- Padding between a child's forearm and the hard, trough-shaped cuff of an artificial hand.
- Datum: the wrist axis; distances rearward and upward.
- Cuff inside, at 13 and at 76 behind: crown 14 up, level for 10 and 6 mm; bends of radius 17.7 and 22.5; straight walls 45.6 and 51.4 apart. It changes evenly between.
- The crown starts at 12 and ends at 78.5. Its last 2 mm are eased away from the skin.
- Strap slots pierce both walls. Their highest corner is level with the axis, 19 behind it, and must stay open.
- Forearm: its back stands 11 above the axis; 46 wide at 70 behind.
- Load: the straps, drawn tight by hand, press the cuff on the arm. Closing the hand takes up to 2 N m and lifts the cuff's rear against them with about 30 N.
- Sweat and washing; replaced by clinics. One per hand, 100 hands a year.

The arm's back leaves 3 mm under the crown, so I use 2 mm foam and keep 1 mm for fitting. Self-adhesive sheet is cut flat and laid into the cuff. It bends easily to these radii, needs no mould, and peels off when worn.

The sheet covers the crown and follows each bend for 72°. A full 90° would bring its edges down over the strap slots; at 72° they stay about 1 mm above the highest corner. The straps press the crown and bends on the arm, so the lower walls can stay bare.

It runs from 13 to 76 mm behind the wrist. That is 1 mm inside the front edge, and it stops before the eased rear rim, where it would peel. Because the cuff widens, the flat blank does too, from about 55 mm in front to 63 at the rear over its 63 mm length.

The model, in FreeCAD:

```python
"""Gauntlet liner. Self-adhesive foam sheet, laid into the crown and its two bends"""

import math
import FreeCAD as App
import Part
from FreeCAD import Vector

CUFF_Y, CUFF_HALF, CUFF_R = (4, 82), (25.4, 29), (20, 26)  # at the front and the rear
CUFF_TOP, CUFF_WALL, CUFF_SIDE = 16, 2, 3  # the wall thickens from the crown to the lower edges
FOAM = 2
CUFF_LINER_Y = (13, 76)


def across(y):
    """The sketch plane across the hand at y, with x and z as its axes. It looks toward the fingertips."""
    return App.Placement(Vector(0, y, 0), App.Rotation(Vector(1, 0, 0), 90))


def between(span, values, y):
    return values[0] + (values[1] - values[0]) * (y - span[0]) / (span[1] - span[0])


def cuff_half(y):
    return between(CUFF_Y, CUFF_HALF, y)


CUFF_LINER_ROWS = [(y, cuff_half(y) - CUFF_SIDE, CUFF_TOP - CUFF_WALL, between(CUFF_Y, CUFF_R, y) - CUFF_SIDE) for y in CUFF_LINER_Y]
LINER_WRAP = 72  # degrees round each bend, which leaves the strap slots free


def bend(centre, radius, side):
    """Start, middle and end of the arc from the crown down round one bend. The side is 1 or -1."""
    angles = [math.radians(a) for a in (0, LINER_WRAP / 2, LINER_WRAP)]
    return [Vector(side * (centre[0] + radius * math.sin(a)), centre[1] + radius * math.cos(a), 0) for a in angles]


profiles = []
for y, half, top, radius in CUFF_LINER_ROWS:
    centre = (half - radius, top - radius)
    outer, inner = bend(centre, radius, 1), bend(centre, radius - FOAM, 1)
    outer_left, inner_left = bend(centre, radius, -1), bend(centre, radius - FOAM, -1)
    curves = [
        Part.LineSegment(outer_left[0], outer[0]),
        Part.Arc(*outer),
        Part.LineSegment(outer[2], inner[2]),
        Part.Arc(*reversed(inner)),
        Part.LineSegment(inner[0], inner_left[0]),
        Part.Arc(*inner_left),
        Part.LineSegment(inner_left[2], outer_left[2]),
        Part.Arc(*reversed(outer_left)),
    ]
    profile = Part.Wire([c.toShape() for c in curves])
    profile.Placement = across(y)
    profiles.append(profile)

result = Part.makeLoft(profiles, True, True)
Part.show(result)
```
